- Keeps a worm's thrust bearing in its gear case, and forms the floor of the greased spur gear chamber bolted on top.
- Datum: the bearing's axis; x along the case's flat face, y across it.
- The bearing's outer ring, 22 mm across, lies flush with the face. Its inner ring is 12.5 mm, and a gear hub 12 mm across turns with it.
- M3 threads in the case: (11, ±10.5), (-11, ±10) and (-35, 10.5).
- The gear chamber spans x = -29 to 12 and y = -13 to 13.
- A 6 mm motor shaft, at x = -16.2, ends level with the chamber's floor, which lies 3 mm above the case.
- Thrust: 1,200 N at the peak.
- Room: 33 mm in y, and x from -50 to 17.
- 300 a year.

All features go straight through, so this is a flat laser-cut plate, 3 mm thick to bring the chamber's floor to its level. I take stainless 304, which needs no plating that could flake into the grease.

An 18 mm hole leaves a 2 mm lip on the bearing's outer ring and clears the inner ring and the gear's hub. Four of the five screws stand round the bearing about 15 mm from its axis, so each takes some 300 N, or 60 MPa in an M3 thread. Between lip and screw the plate bends over about 5 mm: 1.5 N m on a strip 15 mm wide gives roughly 70 MPa.

The outline, 54 × 29 mm with 4 mm corners, covers the gear chamber with a rim to seal on. The fifth screw holds its long end. An 8 mm hole under the motor shaft keeps its tip from touching.

The part in CadQuery (millimetres):

```python
"""Bearing retainer. It takes the worm's thrust, and has four screws round the bearing.

The origin is the middle of the plate's face on the case; the bearing's axis is at x = 12."""

import cadquery as cq

WORM_Y = 38
SPUR_MODULE = 0.6
SPUR_TEETH = 36
PINION_TEETH = 18
MOTOR_Y = WORM_Y - SPUR_MODULE * (SPUR_TEETH + PINION_TEETH) / 2
MOUNT_SCREWS, RETAINER_SCREWS = [(49, 10.5), (49, -10.5), (3, 10.5)], [(27, 10), (27, -10)]  # place along the case's face, where the bearing's axis is at 38, and across it from that axis
MOUNT_MIDDLE, MOUNT_SIZE = 26, (54, 29)
RETAINER_T = 3


def mount_plate(t, hole_y, hole_d):
    """x runs along the case's flat face, from the plate's middle."""
    return (
        cq.Workplane("XY")
        .box(*MOUNT_SIZE, t, centered=(True, True, False))
        .edges("|Z")
        .fillet(4)
        .faces(">Z")
        .workplane(origin=(0, 0, 0))
        .pushPoints([(y - MOUNT_MIDDLE, z) for y, z in MOUNT_SCREWS])
        .hole(3.2)
        .pushPoints([(hole_y - MOUNT_MIDDLE, 0)])
        .hole(hole_d)
    )


retainer = mount_plate(RETAINER_T, WORM_Y, 18)
for d, places in ((3.2, RETAINER_SCREWS), (8, [(MOTOR_Y, 0)])):
    retainer = (
        retainer.faces(">Z")
        .workplane(origin=(0, 0, 0))
        .pushPoints([(y - MOUNT_MIDDLE, z) for y, z in places])
        .hole(d)
    )

result = retainer
```
